Twenty of these a year form the inner side wall of a robot's track module, 123 mm high, and carry its gearmotor and driver board in dust and gravel. From a datum midway between the axles (x forward, y up on the right track and down on the left, where the same plate is turned over), it is screwed to bulkheads at x = -180 and 168 with M4 at y = ±22 and ±48, and to the robot's middle through four 16 mm tubes with M6 screws at (-98, 40), (-84, -40), (134, 40) and (148, -40); the motor has a 12 mm shaft at x = -147.3, slides 1 mm back and 3.5 mm forward, is clamped at four M5 points on 26 x 78 mm, and takes a chain pull of 458 N, while an 84 x 60 mm board sits at x = 74 under a lid with M3 screws at y = ±41. Wheels of 155 mm turn at x = ±268.75, the front one moving back by 18 mm, three leads pass near (-30, 0), and the wall must also shield the chain beside the rear wheel.

A flat wall with many holes suits a laser-cut blank, here 4 mm 6061, with the fitted seats cut on the mill afterwards and the whole anodised.

Each tube sits in a round seat, 16.2 mm wide and 1.5 mm deep. The seats place the module to 0.1 mm, and hold it there if the grip of the M6 screws should slip. The motor's opening is a slot, 32 mm wide and 4.5 mm longer than that, which leaves the shaft 10 mm all round at either end of its slide. Studs pressed into four 5 mm holes hold the motor.

At the rear, two horns reach to x = -213 and follow the wheel at 2.5 mm, which covers the chain in the corners between plate and wheel. The front edge is cut to clear the front wheel by 1 mm when that is drawn fully back. A 28 mm hole takes the leads' grommet. Two windows of 92 x 30 mm save nearly 60 g.

CAD program (build123d, mm):

```python
"""Inner plate."""

import math
from functools import cache
from build123d import *

CLEAR = {2: 2.4, 2.5: 2.9, 3: 3.4, 4: 4.5, 5: 5.5, 6: 6.6}
CLINCH = {2.5: (4.2, 6.3, 1.5), 3: (4.2, 6.3, 1.5), 4: (5.4, 7.9, 2)}  # self-clinching nuts and standoffs: hole, body, height
BELT_PITCH, BELT_TEETH, WHEEL_TEETH = 25, 63, 20
AXLE_X = (BELT_TEETH - WHEEL_TEETH) * BELT_PITCH / 4
WHEEL_R = 77.5
BOX_REAR, BOX_FRONT, BOX_H = -184, 172, 123
BOX_MID, BOX_L = (BOX_REAR + BOX_FRONT) / 2, BOX_FRONT - BOX_REAR
INNER_T = 4
BULKHEAD_T = 8
BULKHEAD_X = (BOX_L - BULKHEAD_T) / 2
INNER_SCREWS = (-48, -22, 22, 48)
SPINE_BOLTS = [(-98, 40), (-84, -40), (134, 40), (148, -40)]
INNER_WINDOWS, INNER_WINDOW, LEAD_HOLE = [(-24, -36), (-24, 36)], (92, 30), (-30, 0)
DRIVER_X = 74
DRIVER_SIZE = (84, 60)
LID_BOLT = 41
BOARD_EDGE = 4.5  # from a board's edge to its screws
SLACKEN = 18
CHAIN_PITCH = 9.525
CHAIN_LINKS = 54
PINION_TEETH = 20
SPROCKET_TEETH = 36
_free = CHAIN_LINKS - (PINION_TEETH + SPROCKET_TEETH) / 2
CHAIN_CENTRES = CHAIN_PITCH / 4 * (_free + math.sqrt(_free**2 - 8 * ((SPROCKET_TEETH - PINION_TEETH) / math.tau) ** 2))
MOTOR_X = CHAIN_CENTRES - AXLE_X
MOTOR_PILOT = (32, 3)
MOTOR_CLAMPS = (26, 78)
MOTOR_SLIDE = (-1, 3.5)
MOTOR_STUD = (5, 16)  # flush on the chain's side of the inner plate
HORN_L = 29
HORN_GAP = 2.5
IDLER_GAP = 1
GROMMET_D = 28
CROSS_TUBE_D = 16
CROSS_SEAT = 1.5


def corners(length, width, x=0, y=0):
    return [(x + i * length / 2, y + j * width / 2) for i in (-1, 1) for j in (-1, 1)]


def board_bolts(size, x=0, y=0):
    return corners(size[0] - 2 * BOARD_EDGE, size[1] - 2 * BOARD_EDGE, x, y)


def drill(plane, points, d, depth=None):
    with Locations(*[plane.location * Pos(*p) for p in points]):
        Hole(d / 2, depth)


INNER_BOLTS = [(BOX_MID + end * BULKHEAD_X, y) for end in (-1, 1) for y in INNER_SCREWS]
MOTOR_STUDS, LID_BOLTS = corners(*MOTOR_CLAMPS, MOTOR_X), [(DRIVER_X, side * LID_BOLT) for side in (-1, 1)]
CROSS_SEAT_D = CROSS_TUBE_D + 0.2


@cache
def make_inner_plate():
    with BuildPart() as plate:
        with BuildSketch():
            with Locations((BOX_MID, 0)):
                Rectangle(BOX_L + BULKHEAD_T, BOX_H)
            with Locations((BOX_REAR, 0)):
                Rectangle(HORN_L, BOX_H, align=(Align.MAX, Align.CENTER))
            with Locations((-AXLE_X, 0)):
                Circle(WHEEL_R + HORN_GAP, mode=Mode.SUBTRACT)
            with Locations((AXLE_X - SLACKEN, 0)):
                Circle(WHEEL_R + IDLER_GAP, mode=Mode.SUBTRACT)
            with Locations(*INNER_WINDOWS):
                RectangleRounded(*INNER_WINDOW, 10, mode=Mode.SUBTRACT)
            with Locations((MOTOR_X + sum(MOTOR_SLIDE) / 2, 0)):
                SlotCenterToCenter(MOTOR_SLIDE[1] - MOTOR_SLIDE[0], MOTOR_PILOT[0], mode=Mode.SUBTRACT)
        extrude(amount=INNER_T)
        drill(Plane.XY, INNER_BOLTS, CLEAR[4])
        drill(Plane.XY, SPINE_BOLTS, CLEAR[6])
        drill(Plane.YX, [p[::-1] for p in SPINE_BOLTS], CROSS_SEAT_D, CROSS_SEAT)
        drill(Plane.XY, [LEAD_HOLE], GROMMET_D)
        drill(Plane.XY, MOTOR_STUDS, MOTOR_STUD[0])
        drill(Plane.XY, board_bolts(DRIVER_SIZE, DRIVER_X), CLINCH[3][0])
        drill(Plane.XY, LID_BOLTS, 3)
    return plate.part


result = make_inner_plate()
```
